The lid closes the top of a robot's removable end cover, which pulls off lengthwise under a deck only 18 mm higher. Distances run back from the end face and sideways from the middle. The cover is 1.5 mm sheet, 620 mm wide with 42 mm chamfers at 45°. Its side legs end 149.7 mm back and must spring by 0.7 mm. Two scanner heads, 68 mm wide, stay on the robot and stand up through the lid 255 mm to each side, 55 mm back. Behind each head a tongue of the robot's fixed top cover, 70.8 mm wide, lies level with the lid. A gearbox 85 mm wide, centred 42 mm to the left, also rises through it from 142.8 mm back. A camera sits on top, 26 mm back, with two M3 screws 40 mm apart and a 10 mm cable boss between them. A connector hangs below, 60 mm to the right and 47.5 mm back, on two M3 screws 32 mm apart. Both ends use it: 400 a year.

Everything here is an outline or a hole, so the lid is a flat blank of 1.5 mm DC01, laser-cut and welded inside the cover's top edge.

The scanners decide its shape. They stay behind when the end is pulled off, and the low deck rules out lifting the end over them. So each 72 mm opening runs out through the lid's rear edge as a slot, and the heads leave through it with 2 mm to spare on each side. Behind the heads the top cover's tongues fill the slots, with 0.6 mm of play on each side. The gearbox gets a notch in the same edge, with 3 mm of play.

Along the last 75 mm of each leg the lid steps back to leave 1 mm, so the legs are free there to spring by their 0.7 mm. Further forward it fits the cover closely for welding. The camera's boss passes a 14 mm hole, and the four M3 screws have 3.4 mm holes.

CAD program (OpenSCAD, mm):

```openscad
// End lid.
//
// The scanners' openings run out toward the middle, so that the end slides off under the lowered deck; its edges leave the cover's legs free to spring.
//
// Drawn about the robot's middle: the end face lies at y = -425 and the lid's underside on z = 0. Looking out toward that face, left is +x.

$fn = 96;

SIDES = [1, -1];
WIDTH = 620;
LENGTH = 850;
CORNER = 42;
SKIN = 1.5;  // steel covers
SKIN_BEND = 1.5;
SEAM_Y = 275;  // where end covers and side covers meet
SEAM = 0.6;
SCANNER_X = 255;
SCANNER_Y = 370;
SCANNER_HOLE = 72;
CAMERA_Y = 399;
CAMERA_SCREW_X = 20;
CAMERA_HOLE = 14;
LEG_FREE = 75;
LEG_RELIEF = 1;
TIE_BAR_Y = 344;  // the face of the robot's frame that holds the connector's other half
CHAIN_PITCH = 12.7;
CHAIN_SPAN = 35;
SHAFT_Y = CHAIN_SPAN * CHAIN_PITCH / 2;
WORM_X = 42;
WORM_HALF = 60;
WORM_WIDE = 85;
WORM_PLAY = 3;
WORM_ROOM = [WORM_WIDE + 2 * WORM_PLAY, 2 * WORM_HALF + 2 * WORM_PLAY];  // the gearbox's opening, of which the lid has only the front end
MATE_X = -60;
MATE_SIZE = [48, 22, 14];
MATE_GAP = 0.5;
MATE_TOP_SCREWS = 32;
MATE_Y = TIE_BAR_Y + 1.5 * MATE_SIZE[1] + MATE_GAP;  // the middle of its plug
CLEAR_M3 = 3.4;

END_Y = SEAM_Y + SEAM / 2;
MATE_TOP_SPOTS = [for (s = SIDES) [MATE_X + s * MATE_TOP_SCREWS / 2, -MATE_Y]];

module rounded(radius) {
    offset(r = radius) offset(delta = -radius) children();
}

// The robot's footprint, an octagon.
module plan(inset, radius) {
    w = WIDTH / 2;
    l = LENGTH / 2;
    slip = CORNER + inset * tan(22.5);
    half = [
        [inset - w, slip - l],
        [slip - w, inset - l],
        [w - slip, inset - l],
        [w - inset, slip - l]
    ];
    rounded(radius) polygon(concat(half, -half));
}

// The front end of the footprint, up to y = -to_y.
module nose(inset, to_y, radius) {
    intersection() {
        plan(inset, radius);
        translate([-WIDTH / 2, -LENGTH / 2]) square([WIDTH, LENGTH / 2 - to_y]);
    }
}

module scanner_opening() {
    translate([SCANNER_X, -SCANNER_Y]) {
        circle(d = SCANNER_HOLE);
        translate([-SCANNER_HOLE / 2, 0]) square([SCANNER_HOLE, SCANNER_Y]);
    }
}

module leg_relief() {
    translate([WIDTH / 2 - SKIN - LEG_RELIEF, -END_Y - LEG_FREE])
        square([WIDTH / 2, END_Y + LEG_FREE]);
}

module end_lid() {
    linear_extrude(SKIN)
        difference() {
            nose(SKIN + 0.05, END_Y, SKIN_BEND);
            for (m = [0, 1]) mirror([m, 0, 0]) {
                scanner_opening();
                leg_relief();
            }
            translate([WORM_X, -SHAFT_Y])
                rounded(WORM_PLAY) square(WORM_ROOM, center = true);
            translate([0, -CAMERA_Y]) circle(d = CAMERA_HOLE);
            for (p = concat([for (s = SIDES) [s * CAMERA_SCREW_X, -CAMERA_Y]], MATE_TOP_SPOTS))
                translate(p) circle(d = CLEAR_M3);
        }
}

end_lid();
```
